Every opening command of our circuit breaker turns one small shaft, and the shaft lets a latch go. Lengths are from the mechanism's middle plane.

- Ball bearings, 10 mm bore, fill both frame plates from 42 to 46 mm. They must hold the shaft endways.
- Two latch tips, reaching 10.3 mm to each side, press up with 200 N in all. Their edge is straight below the axis, 5 mm down; the latch lies behind it. Turned by 19°, the shaft must let the tips rise past. It can turn 25°.
- A trip plate rests 4 mm above the axis, on M3 screws 24 mm right, 28 and 63 mm left. A coil presses it 69 mm left.
- A 3 mm spring pin, 13.5 mm right, points rearward and 35° down.

Coils and buttons are weak, so friction must stay low. Indoors; 4,000 a year.

The bearings set the diameter at 10 mm. The shaft is turned from 42CrMo4, as the latch edges press on half a section. It is 120.5 mm long and runs out to 72 mm on the left, to carry the trip plate under its coil.

Between 11 mm right and left, half the round is milled away, 0.5 mm past the centre. At rest this flat is tilted by 19°, so solid metal covers the latch edges by about 1.1 mm. They press toward the axis and cause no torque beyond friction. After some 13° the cover is gone; at 19° the flat stands upright and the tips pass with 0.5 mm to spare.

A flat 4 mm above the axis seats the trip plate, with three M3 threads. It stops short of the bearings, so the journals stay fully round. Clip grooves just outside both bearings hold the shaft endways. A 3 mm cross hole takes the spring pin.

The model, in CadQuery:

```python
"""Opening shaft. z runs along its axis, to the left from the mechanism's middle plane; x points rearward and y down."""

import cadquery as cq

SIDES = (-1, 1)  # right, left


def about(middle, size):
    return middle - size / 2, middle + size / 2


FRAME_Y, FRAME_T = 42, 4
FRAME_OUT = FRAME_Y + FRAME_T
SHAFT_CLIP_Y = FRAME_OUT + 0.6
CLOSE_SHAFT, OPEN_SHAFT, RELEASE_TURN, RELEASE_ARM, NOTCH_PAST = (17, 141), (40, 270), 19, 10, 0.5
TRIP_PLATE_SCREWS = (-24, 28, 63)
READY_Y = -13.5
COMMAND_ANGLE = -35
COILS = ((CLOSE_SHAFT[0] + RELEASE_ARM, 12), (OPEN_SHAFT[0] + RELEASE_ARM, 36), (OPEN_SHAFT[0] + RELEASE_ARM, 69))  # closing, shunt, trip

CLIPS = {2.3: (6, 0.6), 4: (9, 0.7), 6: (12, 0.7), 7: (14, 0.9), 9: (18.5, 1.1)}  # DIN 6799: groove, outside, thickness


def grooves(size, *middles):
    """Grooves for E-clips."""
    width = CLIPS[size][1] + 0.05
    return (
        cq.Workplane("XY")
        .pushPoints([(0, 0)])
        .circle(size / 2 + 5)
        .circle(size / 2)
        .extrude(width)
        .translate((0, 0, middles[0] - width / 2))
        if len(middles) == 1
        else grooves(size, middles[0]).union(grooves(size, *middles[1:]))
    )


OPENING_NOTCH = (-11, 11)
PLATE_FLATS = (about(0, 2 * FRAME_Y - 0.6), (COILS[2][1] + 3, FRAME_OUT + 3))  # the trip plate's seats; the journals stay round

start, end = -FRAME_OUT - 2.5, PLATE_FLATS[1][0]
shaft = (
    cq.Workplane("XY", origin=(0, 0, start))
    .circle(5)
    .extrude(end - start)
    .faces("<Z or >Z")
    .edges()
    .chamfer(0.3)
)

# The latch passes through the notch once the shaft has turned.
notch = (
    cq.Workplane("XY", origin=(-NOTCH_PAST, 0, OPENING_NOTCH[0]))
    .box(6 + NOTCH_PAST, 12, OPENING_NOTCH[1] - OPENING_NOTCH[0], centered=(False, True, False))
    .rotate((0, 0, 0), (0, 0, 1), -RELEASE_TURN)
)
shaft = shaft.cut(notch).cut(grooves(7, *[s * SHAFT_CLIP_Y for s in SIDES]))

for low, high in PLATE_FLATS:
    shaft = shaft.cut(cq.Workplane("XY", origin=(0, -5, low)).rect(12, 2).extrude(high - low))

screw_holes = (
    cq.Workplane("XZ")
    .pushPoints([(0, z) for z in TRIP_PLATE_SCREWS])
    .circle(1.5)
    .extrude(6, both=True)
)
command_hole = (
    cq.Workplane("YZ", origin=(0, 0, READY_Y))
    .circle(1.5)
    .extrude(6, both=True)
    .rotate((0, 0, 0), (0, 0, 1), -COMMAND_ANGLE)
)

result = shaft.cut(screw_holes).cut(command_hole)
```
